Three servo motors drive a robot's wrist through gears in a grease-filled case, and this piece, one in each of 1,000 arms a year, holds them at the right distance between that case in front and the elbow's frame behind. Measured from the central gear axis as (left, up) in mm, the motors stand 60 off it at 30°, 140° and 226°, each with an O-ring on its 70 mm pilot 6 long, four M5 screws on 90 and up to 10 N m at the peak; a 21 × 5 bearing sits on the axis in front, M10 screws pass at (90, −25), (92, 78), (−103, 73), (−103, −4), (−103, −92), (−22, −96), and 8 mm pins at (40, 81), (−103, −48). An air fitting and a socket, both G1/4, face forward at (−144, −62) and (−144, −8), and the room reaches from 110 left to 185 right and from 110 below to 100 above, less the lower left corner beyond the line (−10, −108), (60, −38), (108, −38), where the elbow joint's ring and reducer stand.

What matters here is position: three gear meshes depend on where the motor pilots lie from the bearing and the pins. A flat plate, milled from 6061-T6 tooling plate, gives that without a casting's pattern or draft.

Twelve millimetres is enough for the 6 mm pilots, for M5 threads right through, and for the 5 mm bearing seat with a relief behind it. The two closest pilot bores are 81.8 mm apart, so 11.8 mm of metal stays between them.

An O-ring groove, 3 mm wide and 1.6 mm deep, runs in the front face round the gears and inside the screws, and keeps the grease in the case. The motors' own pilots close their bores with their O-rings. The M5 threads open inside the groove too, so their screws go in with thread locker, which seals them.

The plate reaches 180 mm to the right, beyond the gear case, and carries the two G1/4 outlets there. Its outer edges have 0.5 mm chamfers, since hands meet them.

The part in CadQuery (millimetres):

```python
"""Motor plate. X points forward, Y left and Z up. The central gear axis runs along X at Y = 0, Z = 170; the rear face is at X = 110 and the front face at X = 122."""

import math
import cadquery as cq


def polar(r, angle, centre=(0, 0)):
    return centre[0] + r * math.cos(math.radians(angle)), centre[1] + r * math.sin(math.radians(angle))


def ring(d, count, start=0, centre=(0, 0)):
    return [polar(d / 2, start + 360 * k / count, centre) for k in range(count)]


FOREARM_OFFSET = 170
ROLL_AXIS = (0, FOREARM_OFFSET)
EDGE = 0.5
SEATED = 0.01
GROOVE_WIDE = 3
GROOVE_DEEP = 1.6
G14 = 13.16  # ISO 228 pipe thread
CLEAR = {10: 11}

MOTOR_PILOT, MOTOR_CIRCLE, MOTOR_BOLT = 70, 90, 5  # diameters
WRIST_MODULE = 1.5
WRIST_PINION, WRIST_WHEEL = 32, 48  # teeth
WRIST_MOTOR_ANGLE = {"J4": 30, "J5": 140, "J6": 226}
WRIST_CENTRES = WRIST_MODULE * (WRIST_PINION + WRIST_WHEEL) / 2
WRIST_MOTOR = [polar(WRIST_CENTRES, angle, ROLL_AXIS) for angle in WRIST_MOTOR_ANGLE.values()]

BOX_FRONT = 110
BOX_TOP = 268
MOTOR_PLATE = 12
PLATE_BOLTS = [(90, 145), (92, 248), (-103, 243), (-103, 166), (-103, 78), (-22, 74)]
PLATE_DOWELS = [(40, 251), (-103, 122)]
CASE_REAR = BOX_FRONT + MOTOR_PLATE
PLATE_OUTLINE = [(108, 132, 7), (108, BOX_TOP, 7), (-122, BOX_TOP, 7), (-180, 198, 7), (-180, 62, 7), (-10, 62, 7), (60, 132, 10)]
AIR_OUTLET, TOOL_SOCKET = (-144, 108), (-144, 162)
O_RING = [(92, 239, 8), (-88, 250, 8), (-88, 86, 8), (2, 86, 8), (54, 140, 20), (92, 162, 8)]


def pad(corners, start, end):
    """Extrudes an outline of (y, z, corner radius) from start to end."""
    body = (
        cq.Workplane("YZ", origin=(start, 0, 0))
        .polyline([(y, z) for y, z, r in corners])
        .close()
        .extrude(end - start)
    )
    for y, z, r in corners:
        body = body.edges(cq.selectors.NearestToPointSelector(((start + end) / 2, y, z))).fillet(r)
    return body


def grown(by):
    """The O-ring's outline moved outward, as deep as the groove."""
    return (
        pad(O_RING, CASE_REAR - GROOVE_DEEP, CASE_REAR)
        .faces(">X")
        .wires()
        .toPending()
        .offset2D(by)
        .extrude(-GROOVE_DEEP, combine=False)
    )


# the plate, with its outline chamfered on both faces
plate = pad(PLATE_OUTLINE, BOX_FRONT, CASE_REAR).faces("<X or >X").edges().chamfer(EDGE)

# bearing and relief
plate = (
    plate.copyWorkplane(cq.Workplane("YZ", origin=(CASE_REAR, 0, 0)))
    .moveTo(*ROLL_AXIS)
    .circle((21 - SEATED) / 2)
    .cutBlind(-5)
    .moveTo(*ROLL_AXIS)
    .circle(17 / 2)
    .cutBlind(-6)
    .edges(cq.selectors.NearestToPointSelector((CASE_REAR, *ROLL_AXIS)))
    .chamfer(0.5)
)

# motor pilots, with their lead-in chamfers at the rear
plate = (
    plate.pushPoints(WRIST_MOTOR)
    .hole(MOTOR_PILOT)
    .faces("<X")
    .edges(cq.selectors.RadiusNthSelector(-1))
    .chamfer(0.5)
)

# motor bolts, bolts, dowels and outlets
plate = (
    plate.pushPoints([p for at in WRIST_MOTOR for p in ring(MOTOR_CIRCLE, 4, 45, at)])
    .hole(MOTOR_BOLT)
    .pushPoints(PLATE_BOLTS)
    .hole(CLEAR[10])
    .pushPoints(PLATE_DOWELS)
    .hole(8)
    .pushPoints([AIR_OUTLET, TOOL_SOCKET])
    .hole(G14)
)

# O-ring groove
groove = grown(GROOVE_WIDE / 2).cut(grown(-GROOVE_WIDE / 2))

result = plate.cut(groove)
```
